After filling, the gel port of a cold station has to be shut permanently. The port opens downward in a base of polypropylene copolymer, of a grade that stays tough in the cold.

What the closure meets, with heights from the bench:
- a round recess, 20.3 mm across at its mouth (z 2), tapering 2° a side to a flat floor at z 3;
- a 12 mm hole through the middle of that floor;
- water gel behind it, at up to 0.4 bar when frozen, through 100 freezes at −20 °C;
- the bench at z 0, from which it must keep at least 0.5 mm.

It must not leak or come loose, and nobody needs to open it again. Volume: 5,000 a year.

A closure that is never reopened can be welded, which leaves no seal to age. It is therefore injection moulded in the base's own material, polypropylene, and round, so that it can be spun.

The disc is 20 mm across, which leaves about 0.13 mm of play a side in the recess: enough to turn, and close enough to centre it as the rib melts and the disc sinks in. A rib on a 16 mm circle makes the weld. It is moulded 1.2 wide and 1.25 high, and melts down to 3 × 0.5, the same section. The melt then lies between 13 and 19 mm diameter, clear of both the hole and the recess wall.

Pressure on the 13 mm circle inside the weld is 0.04 × 133 = 5 N, against 150 mm² of weld. The disc is 1.5 mm thick and ends 1 mm above the bench.

A smooth outer face would give the spin tool nothing to turn it by: only 1 mm of the disc's rim stands out of the recess, and that tapers toward the tool and is half rounded away. The face therefore has four blind holes for the tool's pins, 3 mm across and 0.8 deep, on a 14 mm circle. They leave 0.7 mm of the disc. Even if it were that thin all over, 0.4 bar would stress it to only 0.75 × 0.04 × (6.5 / 0.7)² = 2.6 MPa, about a tenth of the polypropylene's yield strength.

The model, in build123d:

```python
"""Fill plug, drawn as welded; it is moulded with a rib 1.2 wide and 1.25 high.

z 0 is the disc's inner face, 2.5 mm above the bench; the rib points up.
"""

from math import radians, tan
from build123d import *

ROOT_R = 0.5
PORT_TAPER = 2
PLUG_D = 20
PLUG_T = 1.5
PLUG_RIB_D = 16
RIB_WELDED = (3, 0.5)
PIN_HOLE_D = 3
PIN_HOLE_DEPTH = 0.8
PIN_CIRCLE_D = 14
DOWN = (Align.CENTER, Align.CENTER, Align.MAX)


def frustum(diameter, length, angle, tip_radius=0):
    """A cone that narrows downward from its mouth at the origin."""
    with BuildPart() as cone:
        Cone(diameter / 2 - length * tan(radians(angle)), diameter / 2, length, align=DOWN)
        if tip_radius:
            fillet(cone.edges().group_by(Axis.Z)[0], tip_radius)
    return cone.part


weld_rib = RIB_WELDED

# its rib is spun down onto the floor of the port's recess, where it melts and spreads
width, height = weld_rib
with BuildPart() as plug:
    add(frustum(PLUG_D, PLUG_T, PORT_TAPER, ROOT_R))
    with BuildSketch():
        Circle((PLUG_RIB_D + width) / 2)
        Circle((PLUG_RIB_D - width) / 2, mode=Mode.SUBTRACT)
    extrude(amount=height)
    # blind holes in the outer face take the spin tool's pins; they widen toward the tool
    with Locations((0, 0, PIN_HOLE_DEPTH - PLUG_T)):
        with PolarLocations(PIN_CIRCLE_D / 2, 4):
            add(frustum(PIN_HOLE_D, PIN_HOLE_DEPTH, -PORT_TAPER), mode=Mode.SUBTRACT)

result = plug.part
```
